Lift-out dust container of a robot vacuum, lower half. Datum: robot's middle, z from the floor, y forward.

- Well: x ±91.6, y −112.6 to 33.6, narrowing ahead of y 22; supports at z 15. Behind y −56.6 its floor rises to z 50.4. A bay in that step, x ±12 and back to y −58 at its foot, larger above, takes the door's loop.
- Suction funnel: 71 x 21 mm at z 15, 41 x 20 at its top, z 31. Port 32 x 12 at y 14, under foam squeezed to 2.7.
- Fan port: 52 x 7.5 at y −95.2, z 48.3, in a larger opening of the raised floor, under foam squeezed to 2.7.
- Floor door: 1.8 mm plate, x ±88.3, y −53.5 to −1.6; 4 mm foam squeezed to 2.7 round a 168 x 41 opening at y −28.5. Hinge pins, 2 mm, at y −1.6, z 17.2, outside x ±82. Its sprung loop, with a 10 mm window up to z 33, stands behind y −55.9.
- Cyclone plate: 3 mm holes at (±70, −60).
- Top half joins at z 70.
- Load: 150 g dust, 1,200 Pa suction; level visible.
- 60,000 a year.

Seeing the dust level calls for a clear plastic, and the shape for injection moulding, so it is clear ABS with 1.8 mm walls. Suction stresses a 53 mm high wall by under 1 MPa.

The tub follows the well with 0.6 mm of gap. It is deep in front and steps up to z 51 behind, where the fan port opens. Over the funnel the floor rises as a hollow, open toward the front, whose top at z 33.7 leaves the foam its 2.7 mm.

The door lies flush in a rebate, whose seat at z 19.5 squeezes the foam round the 168 x 41 mm opening. Lugs at both ends grip the hinge pins.

On the rear wall a 9 mm wide nose stands out about 1 mm. It is ramped below, so the loop rides over it, and flat at z 33, so the loop stays hooked. Two 2.8 mm pegs locate the cyclone.

The model, in CadQuery:

```python
"""Bin. Its floor opens under the cyclone and the dust chamber."""

import math
import cadquery as cq

THIN = 1.8
DRAFT = 0.7
LEAST_DRAFT = 0.6
COVE = 0.9
ROUND = 2.7
PIN_GRIP = 0.03
SIDES = (1, -1)  # right, left
MOUTH_X = 38
MOUTH_Y = (7, 21)
FUNNEL_WALL = 3.5
THROAT_X, THROAT_Z, INLET = 20, 31, (32, 12)
INLET_Y = sum(MOUTH_Y) / 2
BIN = [(91, -112, 29), (91, 22, 5), (65, 22, 4), (56, 33, 5)]
BIN_Z = 15
BIN_SEAM_Z = 70
SHELF_Z = 51
SHELF_Y = -56
OUTLET, OUTLET_Y = (52, 7.5), -95.2
GASKET_T, GASKET_W, SQUEEZE = 4, 4, 1.3  # soft skinned polyurethane foam, about 5 kPa when squeezed
TENT_Z = THROAT_Z + GASKET_T - SQUEEZE
BIN_PIN = (2, 24)
DUST_OPENING = (168, 41)
DUST_OPENING_Y = -28.5
DOOR_AXIS = (-1.6, 17.2)
DOOR_KNUCKLE_X = (64, 82)
DOOR_KNUCKLE_D = 4.4
DOOR_SEAT_Z = BIN_Z + THIN + GASKET_T - SQUEEZE
LOOP = (22, 10, THIN)
LOOP_Y = -55.9
LUG_Z = 33
LUG_BITE = 1
CYCLONE_PEG = (70, -60)


def both(points):
    """Places on the right, and their twins on the left."""
    return [(side * x, y) for side in SIDES for x, y in points]


def plate(size, y, z0, z1, radius, lean=0):
    """A plate with round corners from z0 to z1; its sides draw in by lean degrees on the way."""
    sketch = cq.Sketch().rect(*size).vertices().fillet(radius)
    return cq.Workplane("XY", origin=(0, y, z0)).placeSketch(sketch).extrude(z1 - z0, taper=lean)


def roots(body, z):
    """The inside corners where walls stand on a floor at that height."""
    floors = [face for face in body.faces("+Z").vals() if abs(face.Center().z - z) < 1e-4]
    walls = [face for face in body.faces().vals() if face.Center().z - z > 0.01]
    return [edge for floor in floors for edge in floor.Edges() for wall in walls
            if any(edge.isSame(other) for other in wall.Edges()) and abs(wall.normalAt(edge.positionAt(0.5)).z) < 0.5]


def bin_outline(grow=0):
    """The bin's outline at its seam."""
    corners = [*BIN, *((-x, y, radius) for x, y, radius in reversed(BIN))]
    wire = cq.Wire.makePolygon([cq.Vector(x, y, BIN_SEAM_Z) for x, y, _ in corners], close=True)
    for x, y, radius in corners:
        spot = cq.Vector(x, y, BIN_SEAM_Z)
        wire = wire.fillet2D(radius, [min(wire.Vertices(), key=lambda v: (v.Center() - spot).Length)])
    return wire.offset2D(grow, "intersection")[0] if grow else wire


def tub(grow, edge, step):
    """The bin's shape, deep in front and shallow over the fan, grown all round. Its lower edges and the corner of its step have the radii given."""
    y, z = SHELF_Y - grow, SHELF_Z - grow
    under_shelf = (
        cq.Workplane("YZ")
        .polyline([(-140, z), (y, z), (y + z * math.tan(math.radians(DRAFT)), 0), (-140, 0)])
        .close()
        .extrude(120, both=True)
        .edges("|X and >Z")
        .fillet(step)
    )
    body = (
        cq.Workplane("XY")
        .add(bin_outline(grow))
        .toPending()
        .extrude(BIN_Z - grow - BIN_SEAM_Z, taper=DRAFT)
        .cut(under_shelf)
    )
    flanks = [e for e in body.edges().vals()
              if e.Center().z < z - 1 and abs(e.Center().y - y) < 1 and abs(e.tangentAt(0.5).z) > 0.9]
    return body.newObject(flanks + body.faces("<Z").edges().vals()).fillet(edge)


def tent(grow=0):
    """The hollow in the bin's floor that sits over the suction funnel."""
    def section(x, y0, y1, z):
        return cq.Sketch().rect(2 * x, y1 - y0).vertices().fillet(3).moved(cq.Location((0, (y0 + y1) / 2, z)))

    slant, front = grow * 0.3, MOUTH_Y[0] - FUNNEL_WALL - grow
    return (
        cq.Workplane("XY")
        .placeSketch(
            section(MOUTH_X + 2.6 + slant, front - 0.5, 45, BIN_Z + grow),
            section(THROAT_X + 2.6 + slant, front, 44, TENT_Z + grow),
        )
        .loft(ruled=True)
    )


def door_rebate(grow=0, lean=DRAFT):
    """The dust door's bed in the bin's floor."""
    x, rear = DUST_OPENING[0] / 2 + GASKET_W + 0.5, DUST_OPENING_Y - DUST_OPENING[1] / 2 - GASKET_W - 0.7
    front = DOOR_AXIS[0] + DOOR_KNUCKLE_D / 2 + 0.3
    return (
        cq.Workplane("XY", origin=(0, (rear + front) / 2, BIN_Z))
        .rect(2 * (x + grow), front - rear + 2 * grow)
        .extrude(DOOR_SEAT_Z + grow - BIN_Z, taper=lean)
    )


(y, z), r = DOOR_AXIS, DOOR_KNUCKLE_D / 2
hollow = tub(-THIN, COVE, ROUND).cut(tent(THIN)).cut(door_rebate(THIN))
body = (
    tub(0, COVE, COVE)
    .cut(tent().faces(">Z").edges().fillet(COVE))
    .cut(hollow)
    .cut(door_rebate(lean=LEAST_DRAFT).faces(">Z").edges().fillet(COVE))
)
gables = [edge for edge in body.edges().vals()
          if 0.5 < abs(edge.tangentAt(0.5).z) < 0.9 and abs(edge.Center().y - BIN[3][1] + THIN) < 1 and edge.Length() > 10]
corners = [edge for floor in (TENT_Z, DOOR_SEAT_Z, BIN_Z) for edge in roots(body, floor + THIN)]
body = body.newObject(gables + corners).fillet(COVE)

# locate the cyclone
pegs = (
    cq.Workplane("XY", origin=(0, 0, SHELF_Z + THIN))
    .pushPoints(both([CYCLONE_PEG]))
    .circle(2.8 / 2)
    .extrude(2.8, taper=3)
)

# Lugs of the door's pins, and the ramped nose that its catch snaps over
lug_x = (DOOR_KNUCKLE_X[1] + 0.3, BIN[0][0] - 2)
ends = (
    cq.Workplane("XY", origin=(sum(lug_x) / 2, y, DOOR_SEAT_Z))
    .rect(lug_x[1] - lug_x[0], 10)
    .extrude(BIN_Z - DOOR_SEAT_Z, taper=DRAFT)
)
lug = (
    cq.Workplane("YZ")
    .center(y + 0.5, (BIN_Z + DOOR_SEAT_Z) / 2)
    .rect(2 * r + 1, DOOR_SEAT_Z - BIN_Z)
    .extrude(100)
    .edges("|X and <Y and <Z")
    .fillet(r - 0.05)
    .intersect(ends)
)
nose = (
    cq.Workplane("YZ")
    .polyline([(LOOP_Y + 1, LUG_Z - 5.5), (LOOP_Y - LUG_BITE, LUG_Z - 0.5), (LOOP_Y - LUG_BITE, LUG_Z), (LOOP_Y + 1, LUG_Z)])
    .close()
    .extrude(LOOP[1] / 2 - 0.5, both=True)
)
body = body.union(pegs).union(lug).union(lug.mirror("YZ")).union(nose)

loop_slot = cq.Workplane("XY", origin=(0, LOOP_Y, BIN_Z)).rect(LOOP[0] + 1, 6).extrude(THIN + 0.3)
pin_bore = (
    cq.Workplane("YZ", origin=(DOOR_KNUCKLE_X[1], y, z))
    .circle((BIN_PIN[0] - PIN_GRIP) / 2)
    .extrude(120 - DOOR_KNUCKLE_X[1])
)
result = (
    body
    .cut(plate(INLET, INLET_Y, THROAT_Z, THROAT_Z + 8, 2))
    .cut(plate(OUTLET, OUTLET_Y, SHELF_Z, SHELF_Z + THIN, 2))
    .cut(plate(DUST_OPENING, DUST_OPENING_Y, DOOR_SEAT_Z, DOOR_SEAT_Z + THIN, 4, -DRAFT))
    .cut(loop_slot)
    .cut(pin_bore)
    .cut(pin_bore.mirror("YZ"))
)
```
